Two folding propeller blades turn on upright bolts, held at their lower ends. We want their upper ends tied together, so that the bolts don't lean outward at speed.

The bolts stand 52 mm apart and have ground 8 mm shoulders. Each blade root is 24 mm across, with a thrust washer 20 mm across on top. From that washer to the underside of the bolt's head there are 4.8 mm, and a wave washer needs 0.8 of them.

Reckon with half of each blade's 2.5 kN outward pull. The piece spins at up to 4440 rpm, so it must be symmetrical. 2,000 a year, used outdoors.

A flat link does this job. It is laser-cut from 6061-T6 sheet, and its two holes are then drilled and reamed to 8 mm, because a laser edge would let the bolts move.

The height left over is 4.0 mm, so the sheet is 4 mm. Each bolt pulls with 1.25 kN. In the hole that is 1250 / (8 x 4) = 39 MPa, and beside it, on 16 x 4 mm, 20 MPa. Ordinary 6061 is ample.

The bar is 24 mm wide, like the blade roots, so it covers the thrust washers fully. Its ends are round and leave 8 mm of metal outside each hole. At 76 mm long it is the same about both axes, so it adds no imbalance and can't be fitted the wrong way round. Tumbling takes off the burrs, and anodising protects it.

The part in CadQuery (millimetres):

```python
"""Hub top bar."""

import cadquery as cq

HUB_L = 76
HUB_W = 24
PIVOT_R = 26
PIVOT_D = 8
TOP_BAR_T = 4

result = (
    cq.Workplane("XY")
    .slot2D(HUB_L, HUB_W, 90)
    .extrude(TOP_BAR_T)
    .faces(">Z")
    .workplane(origin=(0, 0, TOP_BAR_T))
    .pushPoints([(0, s * PIVOT_R) for s in (1, -1)])
    .hole(PIVOT_D)
)
```
